- A fingertip presses this key under a small robot to switch it on and off.
- Datum: the ledge inside the belly cover on which the key rests; up into the robot is positive, in mm.
- Belly cover: a 6.4 hole below the ledge, its outer skin about 1.4 down. Above the ledge a round recess, 7.6 across and 0.5 deep.
- Switch above: plunger face at 1.45, centred on the hole, 1.7 × 1.0. It clicks after 0.2 of travel at 1.6 N.
- A circuit board's edge lies at 1.7, beside the plunger; the board's near face is 0.7 from the hole's axis.
- The key must not rattle much, fall out, or hold the switch down.
- Dry rooms, skin grease, dust.
- 100,000 a year.

The key has to stay in without a fastener. A 7.2 mm flange, wider than the 6.4 mm hole, rests on the ledge, and the switch above keeps the key from lifting out.

Below the flange a 6 mm body reaches 1.4 mm down, about level with the skin, so that little can catch on it. It has almost 0.2 mm of air all round and slides freely with some dust in the gap.

Above, a nub 0.8 mm across and 1.35 mm high stops 0.1 mm short of the plunger. The switch is therefore never held down, and the whole stroke is 0.3 mm. The flange is 0.8 mm thick and still 0.6 mm under the board's edge at full stroke.

The nub is slim because of the board beside the plunger. A nub 1.8 mm across would reach 0.2 mm in under the board and at full stroke stay only 0.05 mm below its edge, less than a board's outline varies, so some keys would strike the board before the switch clicks. At 0.8 mm across, the nub passes 0.1 mm beside the board even with the key pushed over, and 1.6 N loads it with only 3 MPa.

ABS is enough for 1.6 N and moulds with a clean face. The mould parts in the middle of the flange. Its gate sits on the flange's back, where a stub touches nothing.

CAD program (OpenSCAD, mm):

```openscad
// Power button.

$fn = 96;

DRAFT = 1.0;
BUTTON_D = 6;
BUTTON_H = 1.4;
BUTTON_FLANGE_D = 7.2;
BUTTON_FLANGE_T = 0.8;
BUTTON_NUB_D = 0.8;  // passes beside the circuit board, not under it
BUTTON_NUB_H = 1.35;

// Half section: d across at the button's tip, wider toward the root.
module button() {
    wide = BUTTON_D / 2 + BUTTON_H * tan(DRAFT);
    rotate_extrude()
        polygon([
            [0, -BUTTON_H],
            [BUTTON_D / 2, -BUTTON_H],
            [wide, 0],
            [BUTTON_FLANGE_D / 2, 0],
            [BUTTON_FLANGE_D / 2, BUTTON_FLANGE_T],
            [BUTTON_NUB_D / 2, BUTTON_FLANGE_T],
            [BUTTON_NUB_D / 2, BUTTON_NUB_H],
            [0, BUTTON_NUB_H]
        ]);
}

button();
```
